A 12 kV fuse cutout hangs on a pole by one post, which insulates both live ends from an earthed grip round its middle. Design the post. Heights are from the grip's middle.

- Grip: 32 mm high, 66.5 mm bore, with a rubber liner squeezed to 1.25 mm.
- Ends: steel hexagons, 32 mm across flats, are cemented in. They reach to within 157 mm of the middle. Their live outer faces stand 197.5 mm above and 210.5 mm below, whatever the fired length. Flat steel parts bolted to these faces reach out past the post's rim.
- Surface from grip to either end: at least 230 mm.
- Withstand: 110 kV impulse, 42 kV power frequency.
- Load: a recoil of 2 kN for some milliseconds on the lower end, parallel to the axis and 137 mm from it.
- Room: 55 mm from the axis. Mass: at most 4.7 kg.
- Leans 20° in rain, ice and sun for decades, -40 to +40 °C.
- 20,000 a year.

The surface path decides the outline. From the grip's edge to the end is only 181 mm of plain porcelain below and 177 mm above. Five sheds on each half, 96 mm across, add about 20 mm each, which gives about 280 mm below and 277 mm above. Their tops slope 41°, so even on the high side of the leaning post they drain outward at 21°.

The post is turned from clay, glazed and fired. The recoil bends it with 2 kN x 137 mm = 274 N m. At the socket's grooves the 66.5 mm core sees 274 N m / 22 cm³ = 12 MPa. An 80 mm core would add about 1.5 kg to the present 3.7 kg and break the mass limit.

The waist is 64 mm across and 33 mm high, and its shoulders keep the liner from sliding. The sockets are 48 mm deep below and 44 mm above, each 8 mm more than its hexagon reaches, so the cement takes up scatter in the fired length. The upper end is 4 mm shorter than the lower, 193 mm from the middle, because its steel face stands only 197.5 mm from there and a post fired 2 % long grows 4 mm at each end. An upper end as long as the lower, 197 mm, would then stand 3.4 mm proud, and the part bolted on there would bear on it instead of on the steel. The shorter end grows to 196.9 mm and stays 0.6 mm below the steel face. Two grooves in each socket key the cement. Both withstand voltages must be tested.

CAD program (CadQuery, mm):

```python
"""Insulator, upright; z = 0 is the porcelain's lower end, 197 mm below the grip's middle."""

from math import radians, tan
import cadquery as cq

MIDDLE, POST_L = 197, 390  # the upper end is 4 mm shorter, to stay below its steel face when fired long
CORE_D = 66.5
SHED_D, SHED_PITCH, SHEDS, SHED_SLOPE, SHED_R = 96, 33, 5, 41, 2
FIRST_SHEDS = (16, 230)
WAIST_D, WAIST_H = 64, 33  # seat of the liner
SOCKET_D, SOCKET_H, GROOVES, GROOVE_W, GROOVE_DEPTH = 41, 48, (32, 14), 10, 3  # sanded and grooved to key the cement


def outline(corners):
    """A face through corners (x, y) or (x, y, radius)."""
    points = [c[:2] for c in corners]
    face = cq.Sketch().polygon(points + points[:1])
    for x, y, *r in corners:
        if r:
            face.reset().vertices(cq.selectors.NearestToPointSelector((x, y, 0))).fillet(r[0])
    return face.reset()


def turned(corners):
    return cq.Workplane("XZ").placeSketch(outline(corners)).revolve(360, (0, 0, 0), (0, 1, 0))


SOCKET = [(0, SOCKET_H), (SOCKET_D / 2, SOCKET_H, 2), *[(SOCKET_D / 2 + out, z + up * GROOVE_W / 2, 3) for z in GROOVES for out, up in ((0, 1), (GROOVE_DEPTH, 0), (0, -1))], (SOCKET_D / 2, 0)]

core, tip = CORE_D / 2, SHED_D / 2 + SHED_R * (1 / tan(radians(SHED_SLOPE / 2)) - 1)
rise = (tip - core) * tan(radians(SHED_SLOPE))
lower, upper = ([c for z in range(first, first + SHEDS * SHED_PITCH, SHED_PITCH) for c in ((core, z, 1), (tip, z, SHED_R), (core, z + rise, 3))] for first in FIRST_SHEDS)
low, high = MIDDLE - WAIST_H / 2, MIDDLE + WAIST_H / 2
waist = [(core, low - 0.5), (WAIST_D / 2, low), (WAIST_D / 2, high), (core, high + 0.5)]
foot = [*SOCKET, (core, 0, 1)]

result = turned(foot + lower + waist + upper + [(r, min(2 * MIDDLE - z, POST_L), *fil) for r, z, *fil in reversed(foot)])
```
